This part turns the swing of a hand lever into the fine gap between photomask and wafer in a mask aligner: 36° must raise a stainless spindle by 0.05 mm, and the setting must stay when the hand lets go. Measured from the top face of the aluminium base plate, it turns in a 30 mm bore 8.5 mm deep, carries a 4 mm thick steel lever with a 30 mm hole whose underside runs 2.5 mm up, and takes the spindle's M20 x 0.5 thread, which reaches from 6.5 mm below to 6 mm above, under a disc that comes down to 7 mm. Sixty are needed a year, and the load always points down: 122 N of gas pressure at worst, besides the weight and springs above.

A gap set in micrometres needs a thread, a journal and a thrust face that run true to each other, so all three are turned in one chucking. The thread's lead angle is only atan(0.5/(π × 20)) = 0.5°, so the load cannot turn the nut back. As that load always points down, the thread's play does not enter the setting.

The journal is 29.96 mm across and 8 mm long; it turns with 0.04 mm of play and ends 0.5 mm above the bore's floor. A flange 50 mm across carries the load at 122/(π/4 × (50² − 30²)) = 0.1 MPa. Its 2.5 mm thickness also holds the lever clear of the base.

Above it a hub of 30.04 mm is a press fit in the lever's hole. It is 4 mm high, as thick as the lever, and leaves 0.5 mm under the spindle's disc. Pressing it in squeezes the thread inside it by up to 0.03 mm, but a usual 6H/6g thread is only sure of 0.02 mm of play, so with that alone the nut could bind on the spindle. Its thread is therefore cut 0.05 mm wider in pitch diameter, which leaves at least 0.02 + 0.05 − 0.03 = 0.04 mm of play and does not touch the setting. The model shows the thread as a plain bore, widened alike to 20.05 mm.

Bronze CuSn12 slides well on both the stainless thread and the aluminium bore.

CAD program (build123d, mm):

```python
"""Gap nut. Heights count from 1.5 mm above the base plate's top face, which lies at BASE_TOP."""

from build123d import *

X, Y, Z = Vector(1, 0, 0), Vector(0, 1, 0), Vector(0, 0, 1)
CUT = Mode.SUBTRACT
SKIN = 1.5
BASE_Z = (-30, -SKIN)
BASE_TOP = BASE_Z[1]
GAP_Z = (1, 5)
GAP_THREAD = 20
THREAD_ROOM = 0.05  # the nut's thread is cut this much wider than 6H, as the press fit squeezes it by up to 0.03
NUT_HUB_D = 30
NUT_FLANGE_D = 50
NUT_FOOT = -9.5
PRESS, PLAY = 0.02, 0.04  # interference of pins and bushes; play of running fits, which comes off the shaft


def aim(at, way, across=None):
    """A place whose z points along way."""
    return Location(Plane(at, (Y if abs(way.X) > 0.9 else X) if across is None else across, way))


def outline(points):
    """A sketch through points (u, v); a third number rounds that corner."""
    with BuildSketch() as sketch:
        with BuildLine():
            Polyline(*[p[:2] for p in points], close=True)
        make_face()
        for u, v, radius in (p for p in points if len(p) > 2 and p[2]):
            fillet(sketch.vertices().sort_by_distance((u, v, 0))[0], radius)
    return sketch.sketch


def rod(d, places, way, length, mode=Mode.ADD):
    """Cylinders that start at each place and run along way."""
    with Locations(*[aim(at, way) for at in places]):
        Cylinder(d / 2, length, align=(Align.CENTER, Align.CENTER, Align.MIN), mode=mode)


def disc(d, zs, mode=Mode.ADD, at=(0, 0)):
    rod(d, [(*at, zs[0])], Z, zs[1] - zs[0], mode)


def turned(profile, mode=Mode.ADD, on=Location()):
    """Revolves an outline (radius, z) about z."""
    revolve(on * (Plane.XZ * outline(profile)), Axis.Z.located(on), mode=mode)


def stepped(start, *steps, mode=Mode.ADD, on=Location()):
    """A shaft along z from start; each step is (diameter, end) or (diameter, end, chamfer at that end)."""
    profile, z = [(0, start)], start
    for d, end, *edge in steps:
        profile += [(d / 2, z)] + ([(d / 2, end - edge[0]), (d / 2 - edge[0], end)] if edge else [(d / 2, end)])
        z = end
    turned(profile + [(0, z)], mode, on)


with BuildPart() as nut:
    stepped(NUT_FOOT, (NUT_HUB_D - PLAY, BASE_TOP), (NUT_FLANGE_D, GAP_Z[0]), (NUT_HUB_D + 2 * PRESS, GAP_Z[1], 0.3))
    disc(GAP_THREAD + THREAD_ROOM, (NUT_FOOT, GAP_Z[1]), CUT)

result = nut.part
```
